In our rotary table, gear play is set by drawing the motor's bracket away from the gear with one M5 x 25 cap screw. I need the fixed stop that the screw's head pulls against.

Datum: the deck's underside, and the bracket's rear face in mid-travel. The stop hangs from the deck by two M4 x 25 screws from below. Their threads go through the 8 mm deck, 24 mm apart, 9 mm behind the bracket's face and centred on the adjusting screw. That screw runs horizontally, 6 mm below the deck, into a 9 mm deep thread in the bracket. The bracket moves 1 mm either way. The rear wall is 30.8 mm behind the bracket, and has a 10 mm hole in line with the adjusting screw, for that screw and its key.

The screw drags a 1 kg motor unit that hangs on loosened screws: 10 N at most. Indoors, dry; 300 units a year with one each.

With only 10 N to hold, a plain block will do: 6061 flat bar, sawn to 36 x 10 x 18 mm and drilled in a jig, with no milling.

The 10 mm thickness comes from the adjusting screw. Centred on the M4 threads, the block leaves 4 mm to the bracket, so the bracket can travel its 1 mm freely. The screw then spends 10 + 4 mm before the bracket and still fills its 9 mm thread.

The 18 mm height leaves 7 mm of the M4 screws in the deck, so they don't come out on top. The cross hole is 5.5 mm, a clearance hole, so the screw turns freely and pulls only by its head. At 6 mm below the deck, that 8.5 mm head has 1.7 mm of room above it. The two 4.5 mm holes pass on either side of the cross hole.

The model, in build123d:

```python
"""Adjuster block.

The origin lies in the deck's underside, midway between the M4 threads and 9 mm behind the bracket's rear face.
z points up, and the bracket is toward -y. DECK_TOP, DECK_Z, MOTOR_Z and ADJUSTER_Z are heights over the underside of the table's box.
"""

from build123d import *

CLEARANCE = {3: 3.4, 4: 4.5, 5: 5.5}
BOX_H = 101
SHEET = 2
DECK_T = 8
DECK_TOP = BOX_H - SHEET
DECK_Z = DECK_TOP - DECK_T
MOTOR_Z = 77
BRACKET_H = DECK_Z - MOTOR_Z
ADJUSTER_W = 36
ADJUSTER_T = 10
ADJUSTER_H = 18
ADJUSTER_PITCH = 24
ADJUSTER_Z = MOTOR_Z + BRACKET_H / 2 + 1
DOWN = (Align.CENTER, Align.CENTER, Align.MAX)
REARWARD = Rot(-90, 0, 0)

with BuildPart() as block:
    Box(ADJUSTER_W, ADJUSTER_T, ADJUSTER_H, align=DOWN)
    with GridLocations(ADJUSTER_PITCH, 0, 2, 1):
        Hole(CLEARANCE[4] / 2)
    with Locations(Pos(0, 0, ADJUSTER_Z - DECK_Z) * REARWARD):
        Hole(CLEARANCE[5] / 2)

result = block.part
```
